One finger must free and then lift the lid of a pool cleaner's filter bay, and this is the piece it pulls. It turns on a 3 mm steel pin across the lid. From that axis, a fixed lip 95 mm wide lies 10.8 mm below, with its edge 1.3 mm behind; the latch hooks under it against 16 N from the lid's gasket. The lip is 2.6 mm thick and juts from a wall 8.1 mm ahead of the axis. The lid carries the pin in lugs 49 to 52 mm either side of the middle and in the pocket's walls at 57 mm, and its stop wall stands 9.5 mm behind the axis. Inboard of each lug a return spring needs 7 mm along the pin and gives 29 N mm. The latch may swing 22 degrees. The pump sucks at 0.03 bar from below, in chlorinated water. Yearly need: 30,000.

I mould it in polycarbonate, for toughness under a careless pull. The paddle is 113 mm wide and 2.2 thick, and its rear edge lies 21 mm behind the pin. Two springs hold it shut with 58 / 21 = 2.8 N there.

Three barbs, each 17 mm wide, reach 2.3 mm under the lip. At 22 degrees they swing back by 10.9 x sin 22° = 4.1 mm and are clear. Each barb has a window above it, through which the mould forms its upper face without a slide.

Those windows would let water in, so a cheek at each end, 41 mm from the middle, narrows the ends of the room below them. Its front is rounded about the pin to swing past the lip, so in the corner between lip and wall 8.1 x 8.2 - π x 7.7² / 4 = 20 mm² stays open at each end. Beside the barbs a slot 1 mm wide, 29 mm long in all, stays open between lip and latch. At 0.03 bar water runs at 2.45 m/s, so 0.6 x (29 + 2 x 20) mm² x 2.45 m/s, about 6.1 litres a minute, still gets past the filter there. The same cheeks keep the springs in place along the pin. The pin's bore is 2.98 mm, only 0.02 tight, since polycarbonate cracks under steady strain.

The model, in FreeCAD:

```python
"""Latch, shut, in the pool cleaner's coordinates: the pin's axis runs along x at PIVOT (y, z), x = 0 is the middle, -y is behind and z is up."""

import math
import FreeCAD as App
import Part
from FreeCAD import Vector

POCKET_X = 57
PIN_D = 3
PIVOT = (-32, 198.5)
LATCH_BORE = PIN_D - 0.02  # a light press, since polycarbonate cracks under steady strain
PADDLE_Z, PADDLE_TILT, PADDLE_T = 206, 5, 2.2
CATCH_Z = 187.7
BARBS = (-30, 0, 30)
CHEEK_X, CHEEK_R = 41, 7.7


def tan(degrees):
    return math.tan(math.radians(degrees))


def both(half):
    """The corners of a symmetric outline, from those of its right half."""
    return [*half, *[(-x, *rest) for x, *rest in reversed(half)]]


def outline(corners):
    """The face within straights and arcs through convex corners (x, y, radius), anticlockwise."""
    points, bends = [Vector(c[0], c[1], 0) for c in corners], []
    for k, corner in enumerate(corners):
        tip = points[k]
        if len(corner) < 3:
            bends.append((tip,))
            continue
        a = (tip - points[k - 1]).normalize()
        b = (points[(k + 1) % len(points)] - tip).normalize()
        out = (a - b).normalize()
        turn, r = a.getAngle(b), corner[2]
        lead = r * math.tan(turn / 2)
        bends.append((tip - a * lead, tip - out * (r / math.cos(turn / 2) - r), tip + b * lead))
    edges = []
    for bend, after in zip(bends, bends[1:] + bends[:1]):
        if len(bend) == 3:
            edges.append(Part.Arc(*bend).toShape())
        edges.append(Part.makeLine(bend[-1], after[0]))
    return Part.Face(Part.Wire(edges))


def prism(w, l, at, z0, z1, draft):
    """An oblong, w by l at z0, drawn to z1 and narrowing that way by the draft."""
    height = abs(z1 - z0)
    inset = height * tan(draft)
    solid = Part.makeWedge(-w / 2, 0, -l / 2, -l / 2 + inset, -w / 2 + inset,
                           w / 2, height, l / 2, l / 2 - inset, w / 2 - inset)
    solid.rotate(Vector(0, 0, 0), Vector(1, 0, 0), math.copysign(90, z1 - z0))
    solid.translate(Vector(at[0], at[1], z0))
    return solid


def across(corners, x0, x1):
    """An outline in y and z, drawn along x."""
    solid = outline(corners).extrude(Vector(0, 0, x1 - x0))
    # Turns x, y, z into y, z, x
    place = App.Placement(Vector(x0, 0, 0), App.Rotation(Vector(1, 1, 1), 120))
    return solid.transformed(place.toMatrix())


def paired(*solids):
    """Solids of the right side, with their mirror images."""
    return [*solids, *[s.mirror(Vector(0, 0, 0), Vector(1, 0, 0)) for s in solids]]


def latch_windows():
    return [prism(17.4, 4, (x, PIVOT[0] - 0.5), CATCH_Z - 0.1, 210, -0.6) for x in BARBS]


y, z = PIVOT
back, foot = y - 4.3, CATCH_Z - 4.2
paddle_plane = App.Placement(Vector(0, y + 5.2, PADDLE_Z), App.Rotation(Vector(1, 0, 0), PADDLE_TILT)).toMatrix()
under = Part.makeBox(140, 50, 39, Vector(-70, -40, -40)).transformed(paddle_plane)

paddle = outline(both([(29, -26.5, 10), (POCKET_X - 0.6, -16, 2), (POCKET_X - 0.6, 0, 1)]))
paddle = paddle.extrude(Vector(0, 0, -PADDLE_T)).transformed(paddle_plane)
wall = prism(2 * CHEEK_X + 2.2, 2.2, (0, back + 1.1), 208, foot, 0.6).common(under)
lug = across([(y - 3.6, z - 4, 3.4), (y + 3.6, z - 4, 3.4), (y + 4.4, 208), (y - 4.4, 208)], 52, POCKET_X)
lug = lug.common(prism(3.3, 20, (54.5, y), 208, 190, 0.6)).common(under)
# Two cheeks narrow the ends of the room under the windows against the pump's suction, and keep the springs in place
cheek = across([(back + 1, z - CHEEK_R), (y + CHEEK_R, z - CHEEK_R, CHEEK_R - 0.1), (y + CHEEK_R, z + 0.5), (y + 5.2, PADDLE_Z - 1.2), (back + 1, PADDLE_Z - 2)], CHEEK_X - 1, CHEEK_X + 1)
cheek = cheek.common(prism(1.9, 30, (CHEEK_X, y), 208, foot, 0.6))
barbs = [across([(back + 1, foot), (back + 2.6, foot), (y + 1, CATCH_Z - 1), (y + 1, CATCH_Z - 0.1), (back + 1, CATCH_Z - 0.1)], x - 8.5, x + 8.5) for x in BARBS]

latch = paddle.multiFuse([wall, *paired(lug, cheek), *barbs]).removeSplitter()
bore = Part.makeCylinder(LATCH_BORE / 2, 120, Vector(-60, y, z), Vector(1, 0, 0))
latch = latch.cut([*latch_windows(), bore]).removeSplitter()

result = latch
Part.show(result)
```
